- Joins a robot's shoulder to its elbow. Datum: the shoulder axis and the plane of both reducer faces; arm upright, angles from the rear upward.
- Reducers: axes 1,250 apart, both on the same side. Shoulder spigot 290 x 6, sixteen M16 on 230. Elbow spigot 240 x 6, sixteen M12 on 190; its two oil plugs, 15 across, lie 60 above and below its axis and are reached through the arm.
- Balancing cylinder: its pin has a 56 x 95 shank, 180 from the shoulder axis at -13.5 degrees, with the mouth 129 outside the plane. An M12 screw from the reducers' side holds it. It is pulled with 39 kN, 154 outside.
- Crash buffers meet the arm squarely. Shoulder: radius 300, at 34 and 200 degrees, 22 outside, 110 kN. Elbow: radius 240, at -105 and -75 degrees, 28 inside, 90 kN.
- A 34 mm cable hose runs from joint to joint, in two clamps 190 and 1,080 above the shoulder, each on two M8, 64 apart.
- Zeroing gauges: two M6, 48 apart, 246 below the shoulder on a face 15 outside, with an 11 mm way for the pin between them; two more 326 from the elbow at 255 degrees, on a face 6 inside.
- Holds 10.9 kN m at the shoulder; the drive peaks at 14.6. Every kilogram loads that drive. 800 a year.

Both reducers hold the arm from one side, so it is twisted as well as bent. A closed box suits that, and weight matters, so it is a cored sand casting in A356, which the foundry supplies in T6.

The walls are about 20 mm. Bulkheads 20 mm thick close the box at 250 and 1,020 above the shoulder; windows of 120 x 82 let the hose through. Beyond them the outer side is open, so that a driver reaches the reducer screws. The screw flanges are 34 mm thick.

The cylinder's pin stands in a saddle whose flanks run out into the rim, as its pull acts far outside the joint. Pockets beside the pin keep the saddle from becoming one thick lump.

Two lugs at the shoulder, 46 mm thick, and one at the elbow have radial faces, so the buffers fold along their length. Both joint faces are milled in one clamping, which keeps the axes parallel.

The model, in CadQuery:

```python
"""Link arm. The shoulder axis is x = z = 0, and the reducer faces lie in y = 176; x points to the rear, y outside, z up to the elbow.
A2 (shoulder), A3 (elbow) and PIVOT (the cylinder's far end) are places in the neighbours' own frames."""

import math
import cadquery as cq

PITCH = {3: 0.5, 4: 0.7, 5: 0.8, 6: 1, 8: 1.25, 10: 1.5, 12: 1.75, 16: 2, 20: 2.5, 24: 3}
CLEAR = {3: 3.4, 4: 4.5, 5: 5.5, 6: 6.6, 8: 9, 10: 11, 12: 13.5, 16: 17.5, 24: 26}
LEAD_IN = 1
STOCK = 3
CENTRE = ((0, 0),)


def top(z, x=0, y=0):
    return cq.Plane((x, y, z), (1, 0, 0), (0, 0, 1))


def left(y, x=0, z=0):
    return cq.Plane((x, y, z), (1, 0, 0), (0, -1, 0))


def right(y, x=0, z=0):
    return cq.Plane((x, y, z), (1, 0, 0), (0, 1, 0))


def tap_drill(d):
    return round(d - PITCH[d] + 0.001, 1)


def along(face, angle):
    """The same face, with its x turned by an angle."""
    return face.rotated((0, 0, angle))


def polar(radius, angle, about=(0, 0)):
    return about[0] + radius * math.cos(math.radians(angle)), about[1] + radius * math.sin(math.radians(angle))


def circle(d, count):
    return tuple(polar(d / 2, (k + 0.5) * 360 / count) for k in range(count))


def corners(length, width):
    return tuple((u * length / 2, v * width / 2) for u, v in ((1, 1), (-1, 1), (-1, -1), (1, -1)))


def pair(distance):
    return (-distance / 2, 0), (distance / 2, 0)


A2 = (-350, 750)
LINK_LENGTH = 1250
A2_LIMITS, A3_LIMITS = (-146, 0), (-119, 155)
OVERRUN = 2  # degrees from a limit to its buffer

# the reducers' carriers: diameter, bolts, thread
R2 = (290, circle(230, 16), 16)
R3 = (240, circle(190, 16), 12)
R3_OIL_PORTS = ((0, 60), (0, -60))
OIL_ACCESS = 16
PILOT = 6  # depth of the spigots that centre the reducers
RIB_DRAFT = 1.5
A2_FACE = 176
PIVOT = (330, 587)
LINK_LEFT, LINK_FLANGE_Y, LINK_WALL, LINK_EDGE = 175, 210, 20, 26
LINK_PARTING = LINK_LEFT + LINK_EDGE
LINK_SIDE = ((-225, -225, 222), (225, -225, 222), (225, 62, 220), (144, 250, 380), (158, 1010, 1200), (186, 1190, 500), (186, 1436, 184), (-186, 1436, 184), (-186, 1190, 500), (-158, 980, 1200), (-225, 215, 2400))
LINK_BACK = ((-260, 236), (620, 368), (1470, 236))  # the right face is an arc: z, y
LINK_SCOOPS = (((-184, -184, 182), (74, -184, 70), (141, -25, 136), (148, 138, 120), (110, 230, 60), (-184, 230, 70)),
               ((-148, 1398, 146), (-148, 1200, 200), (-118, 1040, 50), (118, 1040, 50), (148, 1200, 200), (148, 1398, 146)))
LINK_BULKHEADS = (250, 1020)
LINK_CORE_HOLE, CORE_HOLE_D, LINK_PAD = (-18, 718), 46, (-8, 890)
LINK_MOUNTS = right(364, 0, 360), right(359, 0, 900)  # pads for accessories on the far side
CRANK = 180
CRANK_ANGLE = math.degrees(math.atan2(PIVOT[1] - A2[1], PIVOT[0] - A2[0]))  # dead centre with the link arm upright
CRANK_AT = polar(CRANK, CRANK_ANGLE)
CRANK_Y = 305
SADDLE_SIDE = ((90, -150, 4), (146, -150, 12), (226, -44, 110), (226, 44, 110), (146, 150, 12), (90, 150, 4))  # the crank pin's saddle, x along the crank
SADDLE_POCKET = ((162, 56, 16), (201, 56, 14), (156, 128, 8), (139, 120, 8))  # cored on either side of the pin
SADDLE_TOP, SADDLE_SLOPE = 100, 35  # its flanks run out into the rim
A3_FACE = 176

A2_STOP_Y, A3_STOP_Y = 198, 148
A2_STOP_ANGLE = -46  # of the middle of the block on the neighbouring part, which carries both buffers
A2_STOP_SPREAD, A3_STOP_SPREAD = 22, 26  # degrees from there to either tip
STOP_CORNER = 6
A2_LUG_SIDE, A2_LUG_Y = ((196, -50), (238, 0, 30), (322, 0, 3), (322, 30, 14), (150, 176)), 221  # along the face, behind it
A2_LUGS = tuple((A2_STOP_ANGLE + way * (A2_STOP_SPREAD + OVERRUN) - 90 - limit, way) for way, limit in zip((1, -1), A2_LIMITS))  # the face's angle on the link arm, and the side that the lug lies on
A3_LUG_R, A3_LUG_Y, A3_LUG_ANGLE = (214, 268), 133, 180 - (A3_LIMITS[1] - A3_LIMITS[0]) / 2 - OVERRUN - A3_STOP_SPREAD  # to either face
GAUGE_BOLTS = pair(48)
GAUGE_WAY = 11
A3_GAUGE_R = 326
A3_GAUGE_ANGLE = 255
A2_GAUGE = right(191, 0, -246)
A3_GAUGE_FOOT = along(left(LINK_LEFT - 5, *polar(A3_GAUGE_R, A3_GAUGE_ANGLE, (0, LINK_LENGTH))), A3_GAUGE_ANGLE + 90)
EYE_SHANK = 102
CRANK_SEAT = (56, 95)
CLAMP_BOLTS = ((0, -32), (0, 32))
LINK_CLAMPS = tuple(along(right(LINK_FLANGE_Y + STOCK, 0, z), 90) for z in (190, 1080))


def outline(face, points, offset=0):
    """A closed wire through corners (u, v, radius); each corner is rounded by its radius."""
    points = list(points)
    if sum(a[0] * b[1] - a[1] * b[0] for a, b in zip(points, points[1:] + points[:1])) < 0:
        points.reverse()
    spots, stations = [cq.Vector(p[0], p[1]) for p in points], []
    for k, point in enumerate(points):
        here, radius = spots[k], point[2] if len(point) > 2 else 0
        if not radius:
            stations.append((here,))
            continue
        back, on = (spots[k - 1] - here).normalized(), (spots[(k + 1) % len(spots)] - here).normalized()
        half = back.getAngle(on) / 2
        reach = radius / math.tan(half)
        stations.append((here + back * reach, here + (back + on).normalized() * (radius / math.sin(half) - radius), here + on * reach))
    start = stations[0][0]
    wire = cq.Workplane(face).workplane(offset=offset).moveTo(start.x, start.y)
    for k, station in enumerate(stations):
        if k:
            wire = wire.lineTo(station[0].x, station[0].y)
        if len(station) > 1:
            wire = wire.threePointArc(station[1], station[2])
    return wire.close()


def oblong(length, width, radius):
    return [(u, v, radius) for u, v in corners(length, width)]


def turned(section, at):
    """Revolves a section of (radius, height) about the normal of a plane."""
    return outline(cq.Plane(at.origin, at.xDir, at.yDir * -1), section).revolve(360, (0, 0), (0, 1))


def boss(face, d, depth, draft=0, edge=0):
    """A round boss that ends in a face, and widens by its draft toward its foot."""
    return turned(((0, 0), (d / 2, 0, edge), (d / 2 + depth * math.tan(math.radians(draft)), -depth), (0, -depth)), face)


def seat(floor, d, height, inner=0, fit=False):
    """A round machined face or bore, cleared from its floor up to a height; a fit (H7) has a lead-in."""
    r = d / 2
    mouth = [(r, height - LEAD_IN), (r + LEAD_IN, height)] if fit else [(r, height)]
    return turned([(inner / 2, 0), (r, 0), *mouth, (inner / 2, height)], floor)


def holes(face, spots, d, depth):
    """Like plain holes in a face."""
    return cq.Workplane(face).workplane(offset=0.5).pushPoints(spots).circle(d / 2).extrude(-depth - 0.5)


def tapped(face, spots, d, depth, point=140):
    """Like blind tapped holes in a face, with the drill's point."""
    r, core, drilled = d / 2, tap_drill(d) / 2, depth + 3 * PITCH[d]
    tip = core * math.tan(math.radians(90 - point / 2))
    tool = turned([(0, 0.5), (r, 0.5), (r, -depth), (core, -depth), (core, -drilled), (0, -drilled - tip)], top(0)).val()
    return cq.Workplane(face).pushPoints(spots).eachpoint(lambda at: tool.moved(at), True)


def slab(side, start, end, draft=0, edge=0):
    """A side outline (x, z) drawn from y = start to y = end, with draft and a rounded end."""
    if end < start:
        body = outline(left(start), side)
    else:
        body = outline(right(start), [(p[0], -p[1], *p[2:]) for p in side])
    body = body.extrude(abs(end - start), taper=draft)
    if edge:
        body = body.faces("<Y" if end < start else ">Y").edges().fillet(edge)
    return body


def swung(side, angle, about=(0, 0)):
    """An outline's corners, turned about its origin and moved to a place."""
    return [(*polar(v, angle + 90, polar(u, angle, about)), *radius) for u, v, *radius in side]


def on_crank(body):
    """Turns a body from the x axis to the crank."""
    return body.rotate((0, 0, 0), (0, 1, 0), -CRANK_ANGLE)


def draft_over(height):
    return height * math.tan(math.radians(RIB_DRAFT))


def link_shell(inset, edge):
    """The link arm's beam, less an inset all round."""
    side = outline(right(LINK_LEFT + inset), [(x, -z, r) for x, z, r in LINK_SIDE])
    if inset:
        side = side.offset2D(-inset)
    arc = [(z, y - inset) for z, y in LINK_BACK]
    back = (
        cq.Workplane("ZY")
        .moveTo(*arc[0])
        .threePointArc(arc[1], arc[2])
        .lineTo(arc[2][0], 0)
        .lineTo(arc[0][0], 0)
        .close()
        .extrude(300, both=True)
    )
    beam = side.extrude(230, taper=4).intersect(back)
    return beam.faces().sort(lambda f: f.Area())[-2:].edges().fillet(edge)


def crank_saddle():
    saddle = on_crank(slab(SADDLE_SIDE, LINK_PARTING, CRANK_Y + STOCK, draft=1))
    return saddle.intersect(boss(right(CRANK_Y + STOCK, *CRANK_AT), SADDLE_TOP, CRANK_Y + STOCK - LINK_PARTING, draft=90 - SADDLE_SLOPE))


def link_form():
    link = link_shell(0, LINK_EDGE)
    for z, (carrier_d, _, _) in ((0, R2), (LINK_LENGTH, R3)):
        link = link.union(boss(left(A2_FACE - PILOT - STOCK, 0, z), carrier_d + 40, 12, draft=20))
    link = link.union(boss(left(LINK_LEFT - 4, *LINK_PAD), 84, 8, draft=25, edge=2))
    for face in LINK_MOUNTS:
        link = link.union(outline(face, oblong(66, 42, 12), offset=-12).extrude(12, taper=15))
    link = link.union(outline(A3_GAUGE_FOOT, oblong(84, 46, 12), offset=-12).extrude(12, taper=10))
    link = link.union(slab([(u, A2_GAUGE.origin.z + 16 + v, 12) for u, v in corners(76, 68)], A2_GAUGE.origin.y, LINK_LEFT, draft=3))
    link = link.union(crank_saddle())
    for angle, way in A2_LUGS:
        side = [(u, way * (v - draft_over(A2_LUG_Y - A2_STOP_Y)), *radius) for u, v, *radius in A2_LUG_SIDE]
        link = link.union(slab(swung(side, angle), A2_LUG_Y, LINK_LEFT, draft=RIB_DRAFT))
    foot = draft_over(LINK_LEFT + 1 - A3_STOP_Y)
    side = [corner for way in (1, -1) for corner in swung([(r, way * foot, STOP_CORNER) for r in A3_LUG_R[::way]], way * A3_LUG_ANGLE - 90, (0, LINK_LENGTH))]
    link = link.union(slab(side, LINK_LEFT + 1, A3_LUG_Y, draft=RIB_DRAFT, edge=2))
    # the foot of the A3 lug, where it meets the beam's left face
    around_foot = cq.selectors.BoxSelector((-80, LINK_LEFT - 1, LINK_LENGTH - 275), (80, LINK_LEFT + 1, LINK_LENGTH - 200), boundingbox=True)
    return link.edges(around_foot).fillet(STOP_CORNER)


def link_room():
    between = cq.Workplane(top(LINK_BULKHEADS[0])).rect(600, 900).extrude(LINK_BULKHEADS[1] - LINK_BULKHEADS[0])
    room = link_shell(LINK_WALL, 10).intersect(between)
    for side in LINK_SCOOPS:
        room = room.union(slab(side, 420, LINK_FLANGE_Y + STOCK, edge=10))
    for z in LINK_BULKHEADS:
        room = room.union(outline(top(z - 40, 0, 268), oblong(120, 82, 30)).extrude(80))
    for way in (1, -1):
        room = room.union(on_crank(slab([(x, way * z, r) for x, z, r in SADDLE_POCKET], 420, LINK_PARTING + STOCK, edge=7)))
    room = room.union(boss(left(CRANK_Y - CRANK_SEAT[1] + STOCK, *CRANK_AT), CRANK_SEAT[0] - 2 * STOCK, 125))
    return room.union(boss(left(LINK_LEFT - 30, *LINK_CORE_HOLE), CORE_HOLE_D, 70))


link = link_form().cut(link_room())

seats = []
for z, (carrier_d, _, _) in ((0, R2), (LINK_LENGTH, R3)):
    seats += [
        seat(left(A2_FACE - PILOT, 0, z), carrier_d + 52, STOCK + 1),  # joint face
        seat(left(A2_FACE, 0, z), carrier_d, PILOT, fit=True),  # carrier pilot
        seat(right(LINK_FLANGE_Y, 0, z), carrier_d - 24, STOCK + 1, carrier_d - 92),  # screw face
    ]
seats += [
    seat(right(CRANK_Y, *CRANK_AT), 2 * EYE_SHANK + 14, 16),  # crank face
    seat(right(CRANK_Y - CRANK_SEAT[1], *CRANK_AT), *CRANK_SEAT, fit=True),  # crank bore
    seat(left(A2_FACE - PILOT + 21, *CRANK_AT), 26, 21),  # crank screw
]

drilled = [
    holes(left(A2_FACE - PILOT, *CRANK_AT), CENTRE, CLEAR[12], CRANK_Y - CRANK_SEAT[1] - A2_FACE + PILOT),  # crank screw
    *(holes(right(LINK_FLANGE_Y, 0, z), bolts, CLEAR[m], LINK_FLANGE_Y - A2_FACE) for z, (_, bolts, m) in ((0, R2), (LINK_LENGTH, R3))),  # carriers
    *(holes(face, CLAMP_BOLTS, 8, LINK_FLANGE_Y + STOCK - LINK_LEFT) for face in LINK_CLAMPS),  # hose clamps, tapped through
    holes(A2_GAUGE, GAUGE_BOLTS, 6, 17),  # tapped through
    holes(A2_GAUGE, CENTRE, GAUGE_WAY, 17),  # the way for the pin
    tapped(A3_GAUGE_FOOT, GAUGE_BOLTS, 6, 13),
    *(tapped(face, CENTRE, 8, 14) for face in LINK_MOUNTS),  # accessories
    holes(right(LINK_FLANGE_Y + STOCK, 0, LINK_LENGTH), R3_OIL_PORTS, OIL_ACCESS, LINK_FLANGE_Y + STOCK - A3_FACE),  # A3 oil
]

for tool in seats + drilled:
    link = link.cut(tool, clean=False)

result = link
```
